- Keeps two cylinder heads apart, so that they can never squeeze the glass tube between them.
- Datum: the front head's shoulder. The rear head's shoulder is 68.4 mm away when both heads rest on their outer stops.
- Each shoulder has a centring pilot, 39.6 mm across and 1.5 mm long.
- The glass is 64.5 mm long and up to 37 mm outside. Its end room is 0.9 mm with the heads fully apart, and shrinks as they close.
- At least 0.3 mm of total end play is needed to fit the last retaining ring.
- Everything slides into a 44 mm bore.
- Load: only the axial push of assembly; in use, air drives the heads apart.
- -20 to +90 °C, 1,500 a year.

The length has a narrow window. Below 67.5 mm the heads could close on the glass; above 68.1 mm the last ring would not go in. I take 68.0 mm, which leaves 0.4 mm of play and, at 20 °C, at least 0.5 mm of room for the glass.

A plain tube does the job: drawn 6061-T6, 43 mm outside with a 1.5 mm wall, sawn and then faced at both ends, because the saw alone does not hold such a length. The 40 mm inside fits over the pilots with 0.2 mm all round and stays at least 1.2 mm from the glass, even off centre. Outside, 0.5 mm all round lets it slide into the bore. Both ends get 0.2 mm chamfers.

The part in CadQuery (millimetres):

```python
"""Spacer."""

import cadquery as cq

STROKE = 25
LENGTH = 110 + STROKE
PORT_FRONT, PORT_REAR = 39, 11.6  # ports for M5 x 0.8 air fittings, each from its own end face
PORT_TO_SHOULDER = 8
SPACER_D, SPACER_WALL, SPACER_EDGE = 43, 1.5, 0.2
SEAT_PLAY = 0.4  # lets the second circlip spring home; the air then holds each head against its circlip
SPACER_L = LENGTH - PORT_FRONT - PORT_REAR - 2 * PORT_TO_SHOULDER - SEAT_PLAY


def washer(d, hole, t):
    return cq.Workplane("XY").circle(d / 2).circle(hole / 2).extrude(t)


spacer = (
    washer(SPACER_D, SPACER_D - 2 * SPACER_WALL, SPACER_L)
    .edges("%CIRCLE")
    .chamfer(SPACER_EDGE)
)

result = spacer
```
